We want one standard bar for the open cage on top of a small field robot, usable upright as a post or flat as a cross rail. Every gap that it fills is 500 mm, face to face.

At each end it butts against a 20 mm square face, on a cube connector or the side of another rail. An M5 screw comes through that face on the bar's centre line and reaches up to 12 mm in. Decks, sheets, braces and brackets get fixed to its sides with M5 screws, at places that will differ from bar to bar and change after the first season.

The hardest-worked bar is a cross rail: 35 mm to each side of its middle, 400 N presses down on it. It lives outdoors, in dust and showers. With twelve in a machine, that's 24 a year.

Fixing points that aren't known yet rule out drilled tube: every change would mean new holes. A slotted profile takes a nut anywhere along all four sides, so I choose 20 × 20 with 6 mm slots, in black anodised 6063-T6. It matches the 20 mm faces at its ends.

Counting only corners and slot lips, its section modulus is about 650 mm³. Two loads of 400 N, each 215 mm from an end, make at most 86 N m, or 132 MPa; 6063-T6 stands about 170.

The only work is to saw it to 500 and tap both ends. The profile's 4.2 mm core hole is the right size for M5, so no drilling is needed. The thread runs 15 mm deep, 3 more than the longest screw reaches. There are no cross holes, so any bar fits any of the twelve places, either way round.

CAD program (CadQuery, mm):

```python
"""Frame bar."""

import cadquery as cq

BAR, HALF, SLOT, LIP, SLOT_FLOOR, CORE = 20, 10, 6.2, 1.6, 3.9, 4.2
TAP_DEPTH = 15
CROSS_L = 500

half_slot = [(HALF, SLOT / 2), (HALF - LIP, SLOT / 2), (HALF - LIP, 5.5), (6.6, 5.5), (SLOT_FLOOR, 2.8)]
slot = (
    cq.Workplane("XY")
    .polyline([(x, -y) for x, y in half_slot] + half_slot[::-1])
    .close()
    .extrude(CROSS_L / 2, both=True)
)

bar = cq.Workplane("XY").box(BAR, BAR, CROSS_L).edges("|Z").fillet(1.5)
for angle in (0, 90, 180, 270):
    bar = bar.cut(slot.rotate((0, 0, 0), (0, 0, 1), angle))

bar = bar.faces(">Z").workplane().hole(CORE)
for end in (">Z", "<Z"):
    bar = bar.faces(end).workplane().hole(5, TAP_DEPTH)

result = bar
```
